In a small screw-driven lift, a bracket sticks out from an upright plate and carries the screw's thrust, up to 700 N either way at a stall, 32 mm from that plate. Its free end needs a tie to the base, 133 mm from the plate and 224.2 mm long between faces, so that the bracket cannot tilt. An M5 screw comes up 8.5 mm through the base and another comes down 12.3 mm through the bracket, both on the post's axis; the cover's back is 9.4 mm from that axis. It stands in dry air at about 50 °C, and we build 200 lifts a year.

By levers, the post sees 700 × 32/133 = 170 N, in push or pull. Strength is no issue, so stiffness and exact length decide.

A 12 mm round bar of 6061-T6 stretches 170 × 224.2/(69,000 × 113) = 0.005 mm, which keeps the bracket level. It also leaves 3.4 mm to the cover. At the tapped ends 93 mm² remain, at under 2 MPa.

The bar is used at its drawn diameter: sawn, then faced at both ends to 224.2 mm, since a wrong length would bend the bracket as the screws are tightened. The lower thread is 10 mm deep and the upper 14, each a little more than its screw reaches. The ends have 0.4 mm chamfers. The post is anodised, with ends and threads masked.

The model, in build123d:

```python
"""Rear post. Ties the drive bracket's far end to the end plate, so that the screw's thrust can't tilt it."""

from build123d import *

PITCH = {2.5: 0.45, 3: 0.5, 4: 0.7, 5: 0.8, 6: 1}
TAP_DRILL = {2.5: 2.05, 3: 2.5, 4: 3.3, 5: 4.2, 6: 5}
SHORT_M5 = (5, 10)
DEEP_M5 = (5, 14)
EDGE_BREAK = 0.4
LEG_H = 38.1
END_T = 12.7
DECK_Z = LEG_H + END_T
BRACKET_Z = 275
REAR_POST_H = BRACKET_Z - DECK_Z
POST_D = 12
UP = (0, 0, 1)
DOWN = (0, 0, -1)
ON_BASE = (Align.CENTER, Align.CENTER, Align.MIN)


def shifted(spots, way, by=1):
    return [Vector(spot) + Vector(way) * by for spot in spots]


def facing(spots, way, rise=0):
    """A place at each point, raised along way, with its z axis that way."""
    return [Plane(spot, z_dir=way).location for spot in shifted(spots, way, rise)]


def drill(spots, way, d, depth):
    with Locations(*facing(spots, way)):
        Cylinder(d / 2, depth, align=ON_BASE, mode=Mode.SUBTRACT)


def tap(spots, way, d, depth):
    """Blind threads, drilled three pitches deeper."""
    drill(spots, way, d, depth)
    drill(spots, way, TAP_DRILL[d], depth + 3 * PITCH[d])


with BuildPart() as post:
    Cylinder(POST_D / 2, REAR_POST_H, align=ON_BASE)
    chamfer(post.edges().filter_by(GeomType.CIRCLE), EDGE_BREAK)
    tap([(0, 0, 0)], UP, *SHORT_M5)
    tap([(0, 0, REAR_POST_H)], DOWN, *DEEP_M5)

result = post.part
```
